The driven legs of a 130 g toy robot end in plain plywood, which slips on a school desk. Each needs a gripping foot.

- Leg end: flat, 12 wide, with a round tip of 6 radius. The foot goes on its outer face, centred 2.3 beyond the centre of that radius, toward the tip.
- It must touch the floor at least 1 mm before the wood, with the leg anywhere from upright to 20° off.
- Load: 0.6 N down, with a pull of about a tenth of that, up to 90 times a minute.
- A child fits it without tools or loose glue, and shouldn't be able to fit it the wrong way round.
- Desks and smooth floors, dry and dusty.
- 40,000 a year at the lowest cost.

Rubber sheet with its own adhesive needs no glue and grips far better than the tenth of the load that the pull asks. I die-cut it as a plain disc, 12 across and 2 thick.

A disc has no wrong way round, and it rolls on its rim as the leg changes its angle. Its edge reaches 2.3 + 6 = 8.3 from the centre of the leg's tip radius, where the wood ends at 6. That leaves 2.3 of rubber below the wood when upright, and still 2.16 at 20°. But nothing on the leg locates the disc, and a child who sticks it on by eye can easily set it 1 mm too high. Then 1.3 × cos 20° + 6 - 6 = 1.22 is left at 20°, which still meets the 1 mm. A disc 10 across would leave only 0.22 there, and miss it by about 0.8.

The 12 disc lifts the robot's front 1 mm higher at each step than a 10 one would, and the body rocks up to about 5.2° on its rear wheels. I ask the assembly's designer to raise the 5° allowed for that to 5.5°.

The floor meets the 2 mm edge of the sheet, so the adhesive is loaded in shear across most of the disc's face. Dust will dull the grip in time; a wipe restores it.

The part in build123d (millimetres):

```python
"""Foot."""

from build123d import *

FOOT_D, FOOT_T = 12, 2  # wide enough to keep the wood off the floor when stuck on 1 mm too high
BOTTOM = (Align.CENTER, Align.CENTER, Align.MIN)

with BuildPart() as foot:
    Cylinder(FOOT_D / 2, FOOT_T, align=BOTTOM)

result = foot.part
```
